When a robot's table overruns, a rubber buffer catches it. This piece holds that buffer at each end of the rail.

Datum: on the rail's seat, below the buffer's mounting face, y pointing away from the table.
- Buffer: 15 mm across, 15 long, M4 stud 5 long, axis 21 above the seat, pointing at the table.
- Seat: 16.5 wide, with a 2 mm high shoulder along the edge where the rail lies. The rail is 15 wide, 10 high and ends at y -12.
- M5 thread in the seat at y -5.5.
- The seat ends at y 13; a cover passes 30 above it.
- Impact: 9.5 kg at 0.6 m/s, about 600 N at the buffer.
- 600 pieces a year.

The force acts 21 mm above the seat and tries to tip the piece backwards, so it is an L: an upright behind the buffer and a foot reaching forward to the screw. The heel is then at y 12 and the screw at -5.5, a lever of 17.5 mm, and the M5 screw sees 600 × 21 / 17.5 = 720 N.

That pull bends the foot where it meets the upright. At 15 wide and 5 thick the stress is 720 × 5.5 / 62.5 = 63 MPa, well within 6061-T6. The low foot also keeps the screw's head 3.5 mm under the buffer.

It is milled from plate. Its width matches the rail's 15 mm, so the seat's shoulder keeps it from turning. The foot stops 0.5 mm short of the rail and the top, at 28 mm, 2 mm under the cover. The M4 thread is 7 deep for the 5 mm stud.

The part in CadQuery (millimetres):

```python
"""Y stop. It stands on the rail's seat, and holds a buffer end-on to the table."""

import cadquery as cq

PITCH = {3: 0.5, 4: 0.7, 5: 0.8, 6: 1.0, 8: 1.25}  # ISO metric coarse
CLEAR = {3: 3.4, 4: 4.5, 5: 5.5, 6: 6.6}  # ISO 273, medium

RAIL_W = 15
BED_SEAT = -7
Y_BUFFER_Z = 14
Y_STOP_T, Y_STOP_H, Y_STOP_FOOT, Y_STOP_SCREW = 12, 28, (11.5, 5), -5.5


def tap(body, plane, point, m, depth):
    """Blind threads, with three pitches of core hole below them."""
    core = round(m - PITCH[m] + 0.01, 1)
    return (
        body.copyWorkplane(cq.Workplane(plane))
        .moveTo(*point)
        .circle(m / 2)
        .cutBlind(-depth)
        .copyWorkplane(cq.Workplane(plane))
        .moveTo(*point)
        .circle(core / 2)
        .cutBlind(-(depth + 3 * PITCH[m]))
    )


foot, low = Y_STOP_FOOT
stop = (
    cq.Workplane("YZ")
    .polyline(
        [
            (-foot, 0),
            (Y_STOP_T, 0),
            (Y_STOP_T, Y_STOP_H),
            (0, Y_STOP_H),
            (0, low),
            (-foot, low),
        ]
    )
    .close()
    .extrude(RAIL_W / 2, both=True)
    .edges("|Z and (<Y or >Y)")
    .fillet(1)
)
stop = (
    stop.copyWorkplane(cq.Workplane("XY"))
    .moveTo(0, Y_STOP_SCREW)
    .circle(CLEAR[5] / 2)
    .cutBlind(low)
)
stop = tap(stop, "XZ", (0, Y_BUFFER_Z - BED_SEAT), 4, 7)

result = stop
```
